The turning nut of a ball screw, in the lift of a small robot, is driven by a 9 mm HTD 3M belt from a 32-tooth pulley, at a reduction of 1.25. The driven pulley goes on the nut's end face. The nut is 32.5 mm across there and stands 5 mm out of its fixed bearing ring, which is 42 mm wide. Its face has four M3 threads, 8 mm deep, on a 25.5 mm circle. A 16 mm shaft slides and turns through the middle. The pulley carries up to 1.2 N m and turns at up to 4,200 rpm, starting and stopping with every stroke. It works dry, inside a cover. 3,000 are needed each year.

A reduction of 1.25 from 32 teeth gives 40, which is 37.4 mm across the tips. The pulley is turned from toothed 6061 bar, drilled, and hard anodised where the belt would wear it.

A recess 32.5 mm wide and 2 mm deep fits over the nut and centres the teeth on it. It leaves a ring about 1.2 mm thick under the tooth grooves. It covers only 2 of the nut's 5 mm, so 3 mm remain to the fixed bearing ring.

Beyond the recess the body is 11 mm thick, for the 9 mm belt. M3 x 16 screws pass through it and take 5 mm of the nut's thread. At 1.5 kN each they hold 4 × 1,500 × 0.15 × 0.01275 = 11 N m by friction, against 1.2. The 18 mm bore leaves 1 mm all round the shaft.

The model, in CadQuery:

```python
"""Screw pulley."""

import math
import cadquery as cq

CLEAR = {3: 3.4}
NUT = dict(pilot=32.5, pilot_h=2, screw_circle=25.5)
BELT_PITCH = 3
BELT_LAND = 0.38
GROOVE_R, GROOVE_DEPTH, TOOTH_R = 0.91, 1.28, 0.26  # ISO 13050, H3M
SCREW_TEETH = 40
FACE_W = 11
SHAFT_D = 16


def pitch_radius(teeth):
    return teeth * BELT_PITCH / (2 * math.pi)


def tip_radius(teeth):
    return pitch_radius(teeth) - BELT_LAND


def pulley_section(teeth):
    return (
        cq.Sketch()
        .circle(tip_radius(teeth))
        .parray(tip_radius(teeth) - GROOVE_DEPTH + GROOVE_R, 0, 360, teeth)
        .circle(GROOVE_R, mode="s")
        .reset()
        .vertices()
        .fillet(TOOTH_R)
        .reset()
    )


pulley = (
    cq.Workplane("XY")
    .placeSketch(pulley_section(SCREW_TEETH))
    .extrude(FACE_W + NUT["pilot_h"])
)

# nut pilot, with a chamfered mouth
pulley = (
    pulley.faces("<Z")
    .workplane(origin=(0, 0, 0))
    .hole(NUT["pilot"], NUT["pilot_h"])
    .faces("<Z")
    .edges(cq.selectors.RadiusNthSelector(-2))
    .chamfer(0.3)
)

# shaft clearance and screw holes
pulley = (
    pulley.faces(">Z")
    .workplane(origin=(0, 0, 0))
    .hole(SHAFT_D + 2)
    .polarArray(NUT["screw_circle"] / 2, 0, 360, 4)
    .hole(CLEAR[3])
)

result = pulley
```
